- Carries cold drink from the bottom of a bottle up to a soft spout.
- Measured from the inside floor at its centre: the spout's socket opens at 207.5 mm and ends at a step at 224.1 mm. The socket is silicone, 7.4 mm in bore, and has to hold and seal the straw by its own stretch, about 0.3 mm a side.
- It hangs upright, 6 mm off the bottle's axis. The floor is nearly flat there and rises by 4.5 mm towards the wall.
- No more than 10 mL may be left behind, and the floor must not block the end.
- Easy to sip through: bore 5 mm or more.
- Pulled out by hand and washed with a brush at 60 °C; food contact.
- 300,000 a year.

One constant section does the whole job, so this is extruded PP tube, sawn to length. PP is stiff enough to hang straight and stands the washing.

The outside is 8 mm, which gives the socket its 0.3 mm of stretch a side over 16.6 mm of length. A 1 mm wall leaves a 6 mm bore, wider than the 5 mm asked, and keeps the tube round under the silicone's grip.

The length is 220.1 mm. Pushed up to the socket's step at 224.1 mm, the straw ends 4 mm above the floor. The ring-shaped opening under its end is then π × 6 × 4 = 75 mm², against 28 mm² in the bore, so the floor doesn't throttle it. What stays below the end in the dished floor is about 6 mL. Both ends are cut square, so either end can go up.

CAD program (CadQuery, mm):

```python
"""Straw, upright. The origin is the middle of its lower end, 4 mm above the inside floor's centre and 6 mm off the bottle's axis.
FLOOR_Z and LID_Z are heights from the bottle's foot, STRAW_TOP from the lid's lower edge."""

import cadquery as cq

SHEET = 0.4
FLOOR_Z = 8
LID_Z = 194.5
STRAW_TOP = 38
STRAW_D = 8
STRAW_WALL = 1
STRAW_GAP = 4
STRAW_Z = FLOOR_Z + SHEET + STRAW_GAP
STRAW_L = LID_Z + STRAW_TOP - STRAW_Z
d = STRAW_D
wall = STRAW_WALL
length = STRAW_L

result = cq.Workplane("XY").circle(d / 2).circle(d / 2 - wall).extrude(length)
```
